Background: a hand nut clamps the lid of a pressure canner. This is its metal core, which a plastic grip surrounds. Heights are from the lid's ear.

- Runs on an M8 × 1.25 bolt whose tip reaches 13.5 mm when tight.
- Bears on a loose steel washer, 2 mm thick, with a 10.2 mm hole countersunk at 90° to 12 mm on the ear side. The washer must stand still on the ear, and stay with the nut when the bolt is swung away.
- The plastic starts at 2.5 mm and covers everything above; none may reach the thread.
- Load on the nut up to 2.8 kN, from steam under the lid at the proof pressure of 2.07 bar; hand torque 3 N m, which alone clamps with about 0.64 kN when dry. As much of the torque as possible should become clamping force.
- Steam and washing water.
- 120,000 a year.

Brass runs well on a steel bolt and doesn't rust, so the insert is cold headed in C260, then knurled, drilled, tapped and nickel plated.

Friction under the nut wastes torque in proportion to its radius. The collar is therefore only 13.5 mm across. With its chamfer it bears on 49 mm² of washer, which gives 57 MPa at 2.8 kN.

Below the collar a thin spigot, 9.8 mm outside and 0.7 mm thick, passes through the washer. It is flared to 11 mm inside the countersink, which keeps the washer captive yet free to turn. The flare ends 0.2 mm above the ear, so it never scrapes the lid.

The barrel is 12 mm across and ends at 25 mm. Its hole is blind, with 2.6 mm of metal over the drill point, so plastic can't flow in from above. The thread runs to 17 mm, beyond the bolt's tip.

The part in CadQuery (millimetres):

```python
"""Nut insert."""

from math import radians, tan
import cadquery as cq

BOLT_D = 8
WASHER_T = 2
COLLAR_D, COLLAR_T, INSERT_EDGE = 13.5, 2, 0.3
SPIGOT_D, SPIGOT_BORE, FLARE, FLARE_Z = 9.8, 8.4, 0.6, 0.2  # flared under the washer, which stays captive
INSERT_D = 12
INSERT_H = 25
INSERT_HOLE = 20
DRILL_POINT = 118


def slope(angle):
    return tan(radians(angle))


def drilled(d, depth):
    """A blind hole down from z = 0, with the drill's point."""
    return (
        cq.Workplane("XZ")
        .polyline([(0, 0), (0, -depth - d / 2 / slope(DRILL_POINT / 2)), (d / 2, -depth), (d / 2, 0)])
        .close()
        .revolve(360, (0, 0, 0), (0, 1, 0))
    )


def insert_body():
    """The insert above the washer, without its hole."""
    collar = cq.Workplane("XY", origin=(0, 0, WASHER_T)).circle(COLLAR_D / 2).extrude(COLLAR_T)
    barrel = cq.Workplane("XY", origin=(0, 0, WASHER_T)).circle(INSERT_D / 2).extrude(INSERT_H - WASHER_T)
    return collar.union(barrel).faces("<Z or >Z").edges().chamfer(INSERT_EDGE)


flare = FLARE

spigot, bore = SPIGOT_D / 2, SPIGOT_BORE / 2
flared_spigot = (
    cq.Workplane("XZ")
    .polyline([
        (bore + flare, FLARE_Z),
        (spigot + flare, FLARE_Z),
        (spigot, FLARE_Z + FLARE),
        (spigot, WASHER_T),
        (bore, WASHER_T),
        (bore, FLARE_Z + FLARE),
    ])
    .close()
    .revolve(360, (0, 0, 0), (0, 1, 0))
)

insert = (
    insert_body()
    .cut(drilled(BOLT_D, INSERT_HOLE).rotate((0, 0, 0), (1, 0, 0), 180))
    .union(flared_spigot)
)

result = insert
```
